A quadcopter carries its battery strapped on a flat metal deck. Between them goes a layer that stops the battery sliding and keeps it off the screws. Positions are x toward the tail from the middle of the aircraft and y from the centre line, the same on both sides.

- Deck edge: at the front x -51.5, between the screws; at the sides y 19, but 17 where straps cross, at x -39 to -19.5 and -10 to 41, apart from an ear out to y 20.3 round each middle screw.
- Screw heads, 5.7 mm wide and 1.65 mm high: (-50, 15), (15.5, 16), (67, 12).
- Keep open: deck slots at y 4.3 to 9.8, x -42.5 to -25, -16.5 to 11.5 and 19.5 to 47.5, with ends slanting in 3 mm toward the edge; a 5 mm lead hole at (54.3, 0); grommets from x 55.9 rearward.
- Up to 28 N down.
- 1,500 a year.

Grip and cushioning both ask for foam, and self-adhesive sheet needs no other fastening. It is cut, slots included, in one stroke of a steel-rule die.

The screw heads set the thickness: 2 mm is the next step above 1.65 mm, so the battery rests on foam and not on steel. The pad doesn't cover any head. It is cut back round the front pair, has a rounded notch in each side for the middle pair, and ends at x 55.3, ahead of the grommets and the rear pair. A shallow notch in the tail edge clears the lead hole.

Otherwise it fills the deck, but for a margin of 2.5 mm at the front, where it ends at x -49. The sides follow the deck's edge, stepping in to 17 mm at the straps, so the webbing doesn't catch and peel a corner. The slots repeat those of the deck. At that size 28 N is a very light pressure, and the foam hardly settles.

The part in CadQuery (millimetres):

```python
"""Battery pad."""

import cadquery as cq

PAD_T = 2
MIDDLE_BOLT = (15.5, 16)
DECK_HALF, DECK_LUG = 17, 19
DECK_SIDE = [(-41.5, DECK_LUG, 2), (-39, DECK_HALF, 2), (-19.5, DECK_HALF, 2), (-17.5, DECK_LUG, 2), (-12, DECK_LUG, 2), (-10, DECK_HALF, 2)]
DECK_HIP = [(41, DECK_HALF, 2), (43.5, DECK_LUG, 2)]
DECK_SLOTS, SLOT_Y, SLOT_SLANT = [(-42.5, -25), (-16.5, 11.5), (19.5, 47.5)], (4.3, 9.8), 3
PAD_NOSE = [(-49, 10.3, 3), (-46, 13.3, 2), (-46, DECK_LUG, 1.5)]
PAD_NOTCH = [(MIDDLE_BOLT[0] + dx, y, r) for dx, y, r in ((-4.5, DECK_HALF, 1), (-3, 12.6, 3), (3, 12.6, 3), (4.5, DECK_HALF, 1))]
PAD_TAIL = [(53, DECK_LUG, 2), (55.3, 16, 3), (55.3, 4.8, 2), (51.7, 1.8, 2)]
BATTERY_PAD = PAD_NOSE + DECK_SIDE + PAD_NOTCH + DECK_HIP + PAD_TAIL


def outline(corners):
    """A closed wire through the corners, each rounded to its radius."""
    points = [cq.Vector(x, y, 0) for x, y, _ in corners]
    face = cq.Face.makeFromWires(cq.Wire.makePolygon(points, close=True))
    for point, (_, _, radius) in zip(points, corners):
        corner = min(face.Vertices(), key=lambda v: (v.Center() - point).Length)
        face = face.fillet2D(radius, [corner])
    return face.outerWire()


def flipped(corners):
    """The same corners on the other side of the centre line, in reverse."""
    return [(x, -y, r) for x, y, r in reversed(corners)]


def symmetric(half):
    return outline(half + flipped(half))


def deck_slots():
    inner, outer = SLOT_Y
    slots = [[(a, inner, 1.3), (b, inner, 1.3), (b - SLOT_SLANT, outer, 3), (a + SLOT_SLANT, outer, 3)] for a, b in DECK_SLOTS]
    return [corners for slot in slots for corners in (slot, flipped(slot))]


result = (
    cq.Workplane("XY")
    .newObject([symmetric(BATTERY_PAD)] + [outline(slot) for slot in deck_slots()])
    .toPending()
    .extrude(PAD_T)
)
```
